Joins a toy bird to its rock and leads its wires down out of sight. Heights are from the underside of the bird.

- **Bird:** two ABS halves that close round the part from left and right. Their floor is 1.1 mm thick, with a 4.9 mm hole. Above it is a round space, 6.2 mm across, up to +3.4 mm.
- **Rock:** ABS, with a flat top at -1.3 mm and a 5.2 mm hole, 4 mm deep and open below.
- **Wires:** four leads of 0.6 mm, threaded through by hand.
- **Load:** a child's finger may press 5 N on the bird's tail, 22 mm behind the hole's axis.
- The bird must not lift off.
- 400,000 a year, for indoor use.

The bird's halves close from the sides, so the peg can have a head that they trap. Its 6 mm flange lies over the floor and its 4.8 mm neck fills the hole. The bird can't lift off even if the glue fails there.

Between bird and rock, a collar 8 mm across and 1.3 mm thick fills the gap exactly and gives the bird a wide seat. Below it, a 5 mm plug goes the full 4 mm into the rock and is glued. The plug's end is chamfered to enter.

The bore is 2.8 mm at the bottom and slightly wider at the top. Four leads bundle to about 1.5 mm, so they thread easily.

A 5 N push on the tail puts 110 N mm on the neck, whose section modulus is 9.2 mm³: 12 MPa, which ABS bears easily. It is moulded in black, parted along the axis, with a side core for the bore.

The part in OpenSCAD (millimetres):

```openscad
// Peg.
// Carries a bird on its rock, and takes its wires down.

$fn = 96;

DRAFT = 1;
GLUE = 0.05;  // gap of a glued seat
PEG_COLLAR_H = 1.3;
SHELL_WALL = 1.1;
PEG_NECK_D = 4.8;
PEG_FLANGE_D = 6;
PEG_COLLAR_D = 8;
PEG_D = 5;
PEG_BORE = 2.8;
PEG_L = 4;
RIB_T = 1;

function lean(height, angle = DRAFT) = height * tan(angle);

module peg() {
    neck = SHELL_WALL + GLUE;
    top = neck + RIB_T;
    end = -PEG_COLLAR_H - PEG_L;

    rotate_extrude()
        polygon([
            [PEG_BORE / 2, end],
            [PEG_D / 2 - 0.3, end],
            [PEG_D / 2, end + 0.4],
            [PEG_D / 2, -PEG_COLLAR_H],
            [PEG_COLLAR_D / 2, -PEG_COLLAR_H],
            [PEG_COLLAR_D / 2, 0],
            [PEG_NECK_D / 2, 0],
            [PEG_NECK_D / 2, neck],
            [PEG_FLANGE_D / 2, neck],
            [PEG_FLANGE_D / 2, top],
            [PEG_BORE / 2 + lean(top - end), top]
        ]);
}

peg();
```
